- Pushes a robot vacuum's front bumper outward and reports a touch by clearing a light barrier. One sits at each side, in mirrored surroundings; 100,000 a year.
- Datum: the pivot, a fixed upright post 4.6 in diameter; x outboard, y forward (mm). Height available at the pivot: 6.3 under a screw's collar.
- Bumper: its inner face is a near-upright cylinder of radius 156.1, centred at (−56, −132). It moves straight back by 4 and slides along the lever.
- Light barrier: beam at y = −9, in a slot 5.2 wide centred at x = −26. Blocked at rest, free after about 1 mm of bumper travel.
- Compression spring: 3.6 inside diameter, axis along y at x = −14, fixed seat at y = 10.5. It pushes with 2.3 N at 9 long.
- Chassis wall: its rear face stands at y = 1.7, from x = 12 to 15, and stops the lever while the bumper is off.
- Dry, dusty, and never greased.

It turns on a bare post and rubs on the bumper without grease, so it is moulded in acetal. White acetal won't do: the flag is 1.6 thick and would let part of the barrier's infrared light through, so that a touch could go unnoticed. So the acetal is black, and coloured with carbon black, as many black dyes let infrared through.

The contact end is a round knob, 6 across, centred 21.6 outboard, where it touches the bumper's curved face. Its edges are chamfered by 1 so that the face slides over it during assembly. Until then the arm rests on the chassis wall, 0.2 ahead of it, and the knob stands only 0.2 × 21.6 / 15 = 0.3 too far forward. The spring pushes with 2.3 N at 14, so the knob gives 2.3 × 14 / 21.6 = 1.5 N.

The flag stands at x = −25.3 and covers the beam by 1.2. The bumper frees it after 1.2 × 21.6 / 25.3 = 1.0 mm.

The arm is 3 wide and 6 high, with an eye 8.6 across, bored 4.85 for free turning. A 3.2 peg stands 3 out of the arm and keeps the spring in place.

Top and bottom are alike about the middle plane, where the mould parts. Turned over, the same piece fits the other side, so one mould serves both.

The part in build123d (millimetres):

```python
"""Bumper lever, in black acetal coloured with carbon black: its flag has to block infrared light."""

import math
from build123d import *

WALL = 2.0
DRAFT = 0.5
SMALL_POST_D = 4.6
BUMPER_R = 160.0
BUMPER_LOW = 12.0
BUMPER_DRAFT = 0.75
BUMPER_TRAVEL = 4.0  # it is concentric with the body when pressed home
WINDOW_FLANGE = 1.3
LEVER_AT, LEVER_Z, LEVER_H, LEVER_KNOB = (56.0, 136.0), 51.0, 6.0, 3.0
LEVER_SPRING_X = 42.0
BARRIER_AT = (30.0, 127.0)
FLAG_X, FLAG_TRIP = BARRIER_AT[0] + 0.7 - LEVER_AT[0], 1.2  # the flag clears the beam after this much travel
LEVER_W = 3.0


def rect(x0, x1, y0, y1, corner=0.0):
    with BuildSketch() as outline:
        with Locations(((x0 + x1) / 2, (y0 + y1) / 2)):
            RectangleRounded(abs(x1 - x0), abs(y1 - y0), corner) if corner else Rectangle(abs(x1 - x0), abs(y1 - y0))
    return outline.sketch


def disc(d, *spots):
    with BuildSketch() as outline:
        with Locations(*[tuple(p) for p in spots or [(0, 0)]]):
            Circle(d / 2)
    return outline.sketch


def poly(*points):
    """A closed outline; a third number rounds that corner."""
    corners = [p[:2] for p in points]
    if sum(a[0] * b[1] - a[1] * b[0] for a, b in zip(corners, corners[1:] + corners[:1])) < 0:
        corners.reverse()
    with BuildSketch() as outline:
        Polygon(*corners, align=None)
        for p in points:
            if len(p) > 2:
                fillet(outline.vertices().sort_by_distance((p[0], p[1], 0))[0], p[2])
    return outline.sketch


def prism(outline, start, end, draft=DRAFT, axis="z"):
    """The outline extruded along an axis, narrowing by the draft on its way. Across x it is drawn in (y, z), across y in (x, z)."""
    plane = {"z": Plane.XY.offset(start), "x": Plane.YZ.offset(start), "y": Plane.XZ.offset(-start)}[axis]
    way = Vector(*[(end - start) * (axis == name) for name in "xyz"])
    solids = []
    for face in outline.faces():
        solid = Solid.extrude(plane * face, way)
        if draft:
            sides = [f for f in solid.faces() if abs(f.normal_at().dot(way.normalized())) < 0.5]
            solid = solid.draft(sides, Plane(plane.origin, z_dir=way), draft)
        solids.append(solid)
    return solids[0] if len(solids) == 1 else Compound(solids)


def spun(*profile, at=(0, 0)):
    """A profile of (radius, z) revolved about an upright axis; its seam lies to the left."""
    return Pos(*at) * Solid.revolve(Rot(0, 0, 180) * (Plane.XZ * poly(*profile).face()), 360, Axis.Z)


def join(*shapes):
    add([solid for shape in shapes for solid in shape.solids()])


def remove(*shapes):
    add([solid for shape in shapes for solid in shape.solids()], mode=Mode.SUBTRACT)


def pad(outline, start, end, draft=DRAFT, axis="z"):
    join(prism(outline, start, end, draft, axis))


def pocket(outline, start, end, draft=DRAFT, axis="z"):
    remove(prism(outline, start, end, draft, axis))


def pierce(outline, start, end, axis="z"):
    pocket(outline, start, end, 0, axis)


def lean(height, draft=DRAFT):
    """What a drafted face loses over that height."""
    return height * math.tan(math.radians(draft))


def bumper_radius(depth, z):
    """At a depth under its outer face."""
    return BUMPER_R - depth - lean(z - BUMPER_LOW, BUMPER_DRAFT)


LEVER_REACH = math.sqrt((bumper_radius(WALL + WINDOW_FLANGE, LEVER_Z + LEVER_H - 1) - LEVER_KNOB) ** 2 - (LEVER_AT[1] - BUMPER_TRAVEL) ** 2) - LEVER_AT[0]

half, knob = LEVER_H / 2, LEVER_KNOB
outline = disc(8.6) + rect(FLAG_X - 0.8, LEVER_REACH, -LEVER_W / 2, LEVER_W / 2) + rect(FLAG_X - 0.8, FLAG_X + 0.8, BARRIER_AT[1] - LEVER_AT[1] - FLAG_TRIP, 0)
with BuildPart() as lever:
    pad(outline, -half, half, 0)
    join(spun((0, -half), (knob - 1, -half), (knob, 1 - half), (knob, half - 1), (knob - 1, half), (0, half), at=(LEVER_REACH, 0)))  # chamfered, so that the bumper's inner face slides over it
    pierce(disc(SMALL_POST_D + 0.25) + disc(2.2, (LEVER_REACH, 0)), -LEVER_H, LEVER_H)
    pad(disc(3.2, (LEVER_SPRING_X - LEVER_AT[0], 0)), 1, 4.5, 0, "y")  # the spring's peg

result = lever.part
```
